A household robot's laser scanner spins at 300 rpm on one ball bearing. This part is its turntable and is belt-driven. Heights are from the bearing's lower face, radii from its axis.
- Bearing: 32 mm outside, 7 wide; its outer ring turns.
- Round belt, 1.5 mm, at height 3.5, running at radius 29.
- Optical head, 34 g: board underside at 12.8, two 2.2 mm screws at (±14, 17). Its light barrier, 6.2 × 5 mm, hangs down to 2.5 at (−21.7, 0).
- The barrier reads fixed tabs at radii 20.9 to 22.3, which end at 4.5.
- Pick-up coil, 15.95 mm across, on the axis from 7.5 to 11.5.
- Hood: stands at 9.3, radius 29.3, with two 2.2 mm screws from below at (0, ±23.5).
- Fixed parts: a rim up to 1 beyond radius 32, and an opening of radius 32 above 5.6.
- 100,000 a year.

Pulley and turntable are one ABS moulding, so the belt can't run out of true with the bearing through a joint. Head, hood and coil weigh little, and a 1.8 mm web from 7.5 to 9.3 carries them.

Below the web stand two rings. The inner one, 35.8 mm outside, grips the bearing in a 31.9 mm seat. This is straight for 2.9 mm at its floor and then opens by 1.5°, so the bearing starts easily. The outer ring, 29.6 mm in radius, carries the belt's groove. Its sloping flanks centre the round belt, and two slides form them. The fixed tabs stand in the space between the rings, 3 mm below the web.

A 7.1 × 6.1 mm window lets the light barrier through. The coil is glued into a 16 mm central hole, and two posts 3.5 mm high lift the head's board clear of it. Holes of 2.5 mm pass the hood's screws.

The model, in CadQuery:

```python
"""Lidar rotor. Pulley and turntable in one. The bearing's lower face, from which the brief measures heights, lies at z = 67"""

import math
import cadquery as cq

DRAFT = 0.6
FREE_DRAFT, LAND, LEAD_IN = 1, 2.9, 1.5  # draft where there is room; a press seat's straight length and the slope of the rest
CHAMFER = 0.4  # lead-in at the mouth of the bearing's seat
FIRM = 0.1  # grip on the ball bearing, more than the 0.09 by which its seat strays
SMALL = 2.2
BEARING_Z = 67
BELT_Z = 70.5
ROTOR_TOP = 76.3
ROTOR_R = 29
BELT = 1.5
HOOD_BOSSES = [(0, 23.5), (0, -23.5)]
HEAD_SCREWS = [(14, 17), (-14, 17)]


def slope(height, angle):
    """The change in radius over a height at a draft angle."""
    return height * math.tan(math.radians(angle))


under = BEARING_Z + 7.5
rim_z = BELT_Z - 2
rim_r = ROTOR_R + 0.6
inner_r = ROTOR_R - 2
hub_r = 35.8 / 2
relief_r = 29.2 / 2

# A bore that grips at its floor and opens toward its mouth
seat_r = (32 - FIRM) / 2
seat_floor = BEARING_Z + 7
mouth_r = seat_r + slope(seat_floor - LAND - BEARING_Z - CHAMFER, LEAD_IN)

rotor = (
    cq.Workplane("XZ")
    .polyline(
        [
            (8, under),
            (8, ROTOR_TOP),
            (rim_r, ROTOR_TOP),
            (rim_r - slope(ROTOR_TOP - rim_z, DRAFT), rim_z),
            (inner_r, rim_z),
            (inner_r - slope(under - rim_z, 1.5), under),
            (hub_r, under),
            (hub_r - slope(under - BEARING_Z, FREE_DRAFT), BEARING_Z),
            (mouth_r + CHAMFER, BEARING_Z),
            (mouth_r, BEARING_Z + CHAMFER),
            (seat_r, seat_floor - LAND),
            (seat_r, seat_floor),
            (relief_r, seat_floor),
            (relief_r - slope(under - seat_floor, 10), under),
        ]
    )
    .close()
    .revolve(360, (0, 0), (0, 1))
)

# A groove with sloping flanks, on whose floor the belt's middle runs at ROTOR_R
floor = ROTOR_R - BELT / 2 - 0.01
belt_groove = (
    cq.Workplane("XZ")
    .polyline(
        [
            (floor, BELT_Z - 0.6),
            (ROTOR_R + 1, BELT_Z - 1.15),
            (ROTOR_R + 1, BELT_Z + 1.15),
            (floor, BELT_Z + 0.6),
        ]
    )
    .close()
    .revolve(360, (0, 0), (0, 1))
)
rotor = rotor.cut(belt_groove)

# Head bosses and their screw holes
bosses = (
    cq.Workplane("XY", origin=(0, 0, ROTOR_TOP))
    .pushPoints(HEAD_SCREWS)
    .circle(4.8 / 2)
    .extrude(3.5, taper=DRAFT)
)
screw_r = 0.8 * SMALL / 2
screw_depth = ROTOR_TOP + 3.5 - under
screw_hole = cq.Solid.makeCone(
    screw_r - slope(screw_depth, DRAFT), screw_r, screw_depth, cq.Vector(0, 0, under)
)
screw_holes = cq.Workplane("XY").pushPoints(HEAD_SCREWS).eachpoint(lambda loc: screw_hole.moved(loc))
rotor = rotor.union(bosses).cut(screw_holes)

window = (
    cq.Workplane("XY", origin=(-21.7, 0, under))
    .rect(7.1, 6.1)
    .extrude(ROTOR_TOP - under, taper=1.5)
)
hood_holes = (
    cq.Workplane("XY", origin=(0, 0, under))
    .pushPoints(HOOD_BOSSES)
    .circle((SMALL + 0.3) / 2)
    .extrude(ROTOR_TOP - under)
)
rotor = rotor.cut(window).cut(hood_holes)

result = rotor
```
